In a tracked robot's bogie, two road wheels share one axle that turns with them. Distances are in mm from its middle, the same both ways.

- Two sealed ball bearings, 17 x 40 x 12, with inner faces at ±41. They float in their tube, so the axle must fix their position.
- The tube's bore between the bearings is 34.
- A wheel with a 17 mm bore sits outside each bearing, pushes on its inner ring at ±53 and ends at ±94.
- Either wheel must come off alone with a spanner, while the other stays on.
- Each wheel carries up to 2.6 kN, centred at ±73.
- Damp and mud at the ends. 240 a year.

The inner rings turn with the load on them, so they must be tight on the axle. I grind the seats to 17.01 mm. Beyond 52 the diameter drops to 16.97, so that bearings and wheels slide on easily. A 22 mm collar between the seats sets the bearings 82 apart and still runs free in the 34 mm bore.

Each end has its own M10 thread, 23 deep, so one wheel comes off without disturbing the other. The axle stops at 93, 1 mm inside the wheel's face, and the bolt therefore clamps wheel, inner ring and collar together.

The wheel's load bends the axle most at the bearing's middle: 2.6 kN x 26 mm = 68 Nm. On a 17 mm section of 482 mm³ that is 140 MPa. C45 carries this, and the tapped holes end well before that point. The axle is turned, ground between centres and zinc plated, with the seats masked.

The part in CadQuery (millimetres):

```python
"""Wheel axle."""

import cadquery as cq

SLIP = 0.03
TIGHT = 0.01
LEAD_IN = 0.5
PITCH = {3: 0.5, 4: 0.7, 5: 0.8, 6: 1, 8: 1.25, 10: 1.5}
HUB_V = 94
WHEEL_BEARING = (17, 40, 12)
WHEEL_BEARING_V = 41
AXLE_COLLAR, AXLE_V, TAP_DEPTH = 22, HUB_V - 1, 23


def tapped(d, depth):
    """A blind tapped hole below the XY plane, with its tap drill running on."""
    core, end = d - PITCH[d], depth + 3 * PITCH[d]
    return (
        cq.Workplane("XZ")
        .polyline([
            (0, 0),
            (d / 2, 0),
            (d / 2, -depth),
            (core / 2, -depth),
            (core / 2, -end),
            (0, -end - 0.18 * core),
        ])
        .close()
        .revolve(360, (0, 0, 0), (0, 1, 0))
    )


WHEEL_BACK = WHEEL_BEARING_V + WHEEL_BEARING[2]

d, seat = WHEEL_BEARING[0], WHEEL_BEARING_V
collar_r, tight_r, slip_r = AXLE_COLLAR / 2, (d + TIGHT) / 2, (d - SLIP) / 2

half = (
    cq.Workplane("XZ")
    .polyline([
        (0, 0),
        (collar_r, 0),
        (collar_r, seat - 0.3),
        (collar_r - 0.3, seat),
        (tight_r, seat),
        (tight_r, WHEEL_BACK - 1),
        (slip_r, WHEEL_BACK - 0.5),
        (slip_r, AXLE_V - LEAD_IN),
        (slip_r - LEAD_IN, AXLE_V),
        (0, AXLE_V),
    ])
    .close()
    .revolve(360, (0, 0, 0), (0, 1, 0))
    .cut(tapped(10, TAP_DEPTH).translate((0, 0, AXLE_V)))
)
axle = half.mirror("XY", union=True).clean()

result = axle
```
